Between the copper and the iron of a 480 V servo stator each slot needs a barrier.
- Slot: between two teeth 30 degrees apart, each 9.5 wide with parallel sides from 35 to 56 mm out along its centreline. The floor is two flats that meet midway. The iron stack is 55 long.
- The tooth tips reach 7.7 mm from each tooth's centreline and must be covered on the slot side.
- Wire must not find a short path to the iron round the stack's ends.
- It goes in endwise before winding, and every tenth of a millimetre it takes is lost to copper.
- Winding temperature: 118 to 141 °C expected.
- Twelve per motor, 72,000 a year.

Copper space argues for film and not a moulded lining, which would need several times the thickness. I take a 0.25 mm aramid-polyester-aramid laminate of class F, cut as a strip on a steel-rule die and folded hot.

Five folds make it follow the slot: one where the two floor flats meet, one at each floor corner, and one at each tooth tip. There the edges turn in as 3 mm lips, which cover the undersides of the tips. It is drawn 0.02 mm clear of the iron, so it slides in endwise.

The length is 61 mm, so 3 mm stands out at each end and lengthens the path from wire to iron. Temperature decides the material. Plain PET is cheaper and takes no more room, but it is usually held to about 130 °C for long life, and the winding may reach 141 °C, 11 °C too hot for it. A heat run shows the winding's temperature but not how many years a film lasts, so it couldn't clear PET. The laminate is good for 155 °C, 14 °C above the hottest winding expected. A heat run still has to confirm that the winding keeps within that limit.

The model, in CadQuery:

```python
"""Slot liner, folded from aramid-polyester-aramid laminate of class F (155 C)."""

from math import cos, radians, sin, tan
import cadquery as cq

SHEET_T = 0.5
SHEETS = 110
STACK_L = SHEETS * SHEET_T
TEETH = 12
TOOTH_W = 9.5
SLOT_TOP = 35
SLOT_BOTTOM = 56
SLOT_R = 1
SLOT_APEX_R = 3
HALF_PITCH = 180 / TEETH
LINER_T, LINER_PLAY, LINER_LIP, LINER_OVER = 0.25, 0.02, 3, 3  # it stands out of each end of the stack, for creepage
LINER_L = STACK_L + 2 * LINER_OVER


def polar(r, angle):
    return r * cos(radians(angle)), r * sin(radians(angle))


def turned(point, angle):
    """A point (x, y, ...) turned about the origin."""
    c, s = polar(1, angle)
    return (point[0] * c - point[1] * s, point[0] * s + point[1] * c, *point[2:])


def slope(depth, angle):
    return depth * tan(radians(angle))


def slot_side(inset=0):
    """One side of a slot, from its apex along the tooth on +x to the tooth's tip, set in by inset."""
    apex = SLOT_BOTTOM - inset
    return [(apex, slope(apex, HALF_PITCH), SLOT_APEX_R - inset), (apex, TOOTH_W / 2 + inset, SLOT_R - inset), (SLOT_TOP + inset, TOOTH_W / 2 + inset, SLOT_R - inset)]


def both_sides(side):
    """That side, and its mirror image along the next tooth."""
    return [turned((x, -y, *r), 2 * HALF_PITCH) for x, y, *r in side[:0:-1]] + side


def liner_line(inset):
    return both_sides(slot_side(inset) + [(SLOT_TOP + inset, TOOTH_W / 2 + LINER_LIP)])


def make_slot_liner():
    # the inner bends come first: the outer ones would cut through a sharp inner corner
    points = liner_line(LINER_PLAY + LINER_T) + liner_line(LINER_PLAY)[::-1]
    liner = cq.Workplane("XY").polyline([p[:2] for p in points]).close().extrude(LINER_L)
    for x, y, r in [p for p in points if len(p) > 2]:
        liner = liner.edges("|Z").edges(cq.selectors.NearestToPointSelector((x, y, LINER_L / 2))).fillet(r)
    return liner


result = make_slot_liner()
```
